The filter basket of a pool robot needs a removable top that keeps leaves in, lets water and air through fabric mesh, and opens by hand. Seen from above, the basket's rim is 253 × 114 mm outside with 8 mm corners and 2 mm walls; it is level for the first 51 mm from the front and then falls at 45 degrees to the rear, and front and rear walls each have two barbs, 70 mm either side of the middle, 10 mm wide and 1.1 mm proud, with their undersides 8.8 mm below the rim in front and 9.5 mm at the rear. From the level part's height down, the walls draw in by 0.6 degrees. Ribs of the robot's lid stand 2.1 mm above the level part, the basket may be turned over with 3.3 kg of wet dirt inside, and 20,000 are made a year.

Polypropylene suits the snaps, which bend at every emptying, and it melts into a polyester weave, so the mesh can be welded on without glue.

The cover is a 2 mm sheet that follows the rim, which leaves 0.1 mm under the lid's ribs. Four windows in the slope and two in the level part carry mesh; the level ones let out air that would otherwise collect at the highest point.

A lip 3.5 mm deep sits inside the walls with 0.2 mm of play, to locate the cover and close the joint.

Four loops, 18 mm wide and 1.5 mm thick, snap over the barbs and hold by 0.7 mm: the barbs stand 1.1 mm proud, and at the lower edge of its window a loop is 0.4 mm off the wall. Turned over, the dirt pulls with 33 N, about 8 N a loop. That is under 1 MPa in the two strips beside each loop's window. The loops end in tabs that lean outward, so a finger can lift them free.

CAD program (CadQuery, mm):

```python
"""Basket cover, drawn in its place in the robot: the rim's front is at y = 33, its level part at z = 175. Its lip plugs the basket's rim. Four loops snap over the basket's barbs, and a finger under a loop's tab frees it."""

import math
import cadquery as cq

SIDES = (1, -1)
SLIGHT = 0.6
BASKET_X = 126.5
BASKET_FRONT = 33
BASKET_REAR = 147
BASKET_TOP = 175
BASKET_WALL = 2
BASKET_KNEE = 84
BASKET_LOW = 112
PANES_X, PANE_W = (-84.5, -28.2, 28.2, 84.5), 51
TOP_WINDOW_AT = (PANES_X[-1], 60.7)
TOP_WINDOW = (PANE_W, 37)
LIP_DEPTH = 3.5
LOOP_X = 70
LOOP_W = 18
BARB_W = 10
BARB_DROP = 8.8
MIDDLE_Y = (BASKET_FRONT + BASKET_REAR) / 2


def tan(degrees):
    return math.tan(math.radians(degrees))


BASKET_SLOPE = math.degrees(math.atan2(BASKET_TOP - BASKET_LOW, BASKET_REAR - BASKET_KNEE))


def under_rim(rise):
    """All below the basket's rim, which falls toward the stern."""
    knee = BASKET_KNEE + rise * tan(BASKET_SLOPE / 2)
    top = BASKET_TOP + rise
    return (
        cq.Workplane("YZ")
        .polyline([(20, 0), (20, top), (knee, top), (knee + 80, top - 80 * tan(BASKET_SLOPE)), (knee + 80, 0)])
        .close()
        .extrude(200, both=True)
    )


def on_rim():
    """The places of the cover's four loops: on the outer face of the front and rear walls, level with the rim, with y outward."""
    lean = lambda z: (BASKET_TOP + BARB_DROP - z) * tan(SLIGHT)
    return [
        cq.Location((s * LOOP_X, y, z), (0, 0, turn))
        for y, z, turn in (
            (BASKET_FRONT + lean(BASKET_TOP), BASKET_TOP, 180),
            (BASKET_REAR - lean(BASKET_LOW), BASKET_LOW, 0),
        )
        for s in SIDES
    ]


def rim(grow=0):
    """The rim's outline about its middle, offset outward by grow."""
    return (
        cq.Sketch()
        .rect(2 * (BASKET_X + grow), BASKET_REAR - BASKET_FRONT + 2 * grow)
        .vertices()
        .fillet(8 + grow)
    )


def lip_block(grow, draft):
    """The rim's outline drawn down from inside the cover, narrowing by draft."""
    return (
        cq.Workplane("XY", origin=(0, MIDDLE_Y, BASKET_TOP + 1))
        .workplane(invert=True)
        .placeSketch(rim(grow))
        .extrude(BASKET_TOP + 1 - 100, taper=draft)
    )


# Plate, with a pad over each loop
cover = cq.Workplane("XY", origin=(0, MIDDLE_Y, 90)).placeSketch(rim()).extrude(100)
pad = cq.Workplane("XY").box(LOOP_W, 3.8, 20).translate((0, -0.1, 0))
for place in on_rim():
    cover = cover.union(cq.Workplane(obj=pad.val().moved(place)))
cover = cover.intersect(under_rim(BASKET_WALL).cut(under_rim(0)))

# Windows
panes = (
    cq.Workplane("XY", origin=(0, 0, 140))
    .pushPoints([(x, (96 + 135) / 2) for x in PANES_X])
    .box(PANE_W, 135 - 96, 100)
    .edges("|Z")
    .fillet(2)
)
top_windows = (
    cq.Workplane("XY", origin=(0, 0, 140))
    .pushPoints([(s * TOP_WINDOW_AT[0], TOP_WINDOW_AT[1]) for s in SIDES])
    .box(*TOP_WINDOW, 100)
    .edges("|Z")
    .fillet(2)
)
cover = cover.cut(panes).cut(top_windows)

# Lip
lip = lip_block(-BASKET_WALL - 0.2, SLIGHT).cut(lip_block(-BASKET_WALL - 2.7, -SLIGHT))
cover = cover.union(lip.intersect(under_rim(BASKET_WALL / 2)).cut(under_rim(-LIP_DEPTH)))

# Loops
loop_window = (
    cq.Workplane("XY")
    .box(BARB_W + 0.6, 2.25, 4.5, centered=(True, False, False))
    .translate((0, 0.25, -BARB_DROP - 0.1))
)
loop = (
    cq.Workplane("YZ")
    .polyline([(0.3, 0.5), (1.8, 0.5), (1.8, -11.5), (4, -15.5), (2.8, -16.2), (0.45, -12)])
    .close()
    .extrude(LOOP_W / 2, both=True)
    .cut(loop_window)
)
for place in on_rim():
    cover = cover.union(cq.Workplane(obj=loop.val().moved(place)))

result = cover
```
